A toothed drum in a pool cleaner is stepped forward and must not run back. This piece is its stop. Heights are measured down from the drum's axis, in mm.

- The drum has 24 saw teeth, root radius 11.8, tip radius 13. It advances two teeth a step, 500 steps a minute.
- The stop must hold 75 N mm and bear on a tooth root about 4 below the axis, 11 to its side.
- It comes up from below through a slot in a deck whose top is 26 down. The slot is 8.3 wide, and ribs in it will be fitted to the piece.
- Above the deck, a flange of the drum, 15.3 in radius, stands 3.6 from the slot's middle, on the side away from the ledge named below. On the ledge's side the drum's teeth end 5.3 from the middle.
- From 30 down, the slot widens to one side. There a ledge, 36.1 down, starts 8.6 from the slot's middle. It is fitted afterwards and can keep the piece from falling out.
- Chlorinated water. No screws; replaceable by the owner.

One flat strip can be spring and stop together. It stands upright beside the drum, and a tooth that tries to run back pushes on its end. I blank it from 0.3 mm stainless spring steel 301, then tumble and passivate it.

It is 31.6 mm long, of which 21.6 mm is free above the deck. A passing tooth bends it about 1.4 mm: 1.5 × 190,000 × 0.3 × 1.4 / 21.6² = 260 MPa, low for spring strip that flexes a thousand times a minute. Holding 75 N mm at 11 mm puts about 7 N along it. As a free-ended column the 5.5 mm blade buckles near 12 N, so it stands.

Below the deck it widens to 8 mm to fill the slot. A foot, 6 mm high, reaches 10.4 mm to one side and rests 1.8 mm over the ledge, so it needs no screw. The lower end also has a 2.5 mm hole. Chlorides attack 301 more than softer grades, so it is a wear piece.

The part in CadQuery (millimetres):

```python
"""Ratchet tab, drawn flat: x counts from the slot's middle toward the ledge, y up from the lower end, 36 below the drum's axis.
DECK_Z, AXIS_Z and TAB_Z are heights above the pool floor."""

import math
import cadquery as cq

DECK_Z = 40
AXIS_Z = 66
DRUM_ROOT = 11.8
TAB_WIDTH = 8
TAB_BLADE = 5.5
TAB_THICK = 0.3
TAB_Z = 30
TAB_ANGLE = -21
TAB_FOOT_X = 10.4
TAB_FOOT_HEIGHT = 6


def polar(radius, degrees):
    return radius * math.cos(math.radians(degrees)), radius * math.sin(math.radians(degrees))


TAB_LENGTH, TAB_CORNER, TAB_HOLE_D, TAB_HOLE_Y = round(AXIS_Z + polar(DRUM_ROOT, TAB_ANGLE)[1] - 0.15 - TAB_Z, 1), 0.5, 2.5, 4
TAB_ROOT, TAB_WAIST = DECK_Z - TAB_Z, DECK_Z - TAB_Z + 3
TAB_OUTLINE = [
    (-TAB_WIDTH / 2, 0), (TAB_FOOT_X, 0), (TAB_FOOT_X, TAB_FOOT_HEIGHT), (TAB_WIDTH / 2, TAB_FOOT_HEIGHT), (TAB_WIDTH / 2, TAB_ROOT), (TAB_BLADE / 2, TAB_WAIST),
    (TAB_BLADE / 2, TAB_LENGTH), (-TAB_BLADE / 2, TAB_LENGTH), (-TAB_BLADE / 2, TAB_WAIST), (-TAB_WIDTH / 2, TAB_ROOT)]

tab = (
    cq.Workplane("XY")
    .polyline(TAB_OUTLINE)
    .close()
    .extrude(TAB_THICK)
    .edges("|Z")
    .fillet(TAB_CORNER)
    .faces(">Z")
    .workplane(origin=(0, TAB_HOLE_Y, TAB_THICK))
    .hole(TAB_HOLE_D)
)

result = tab
```
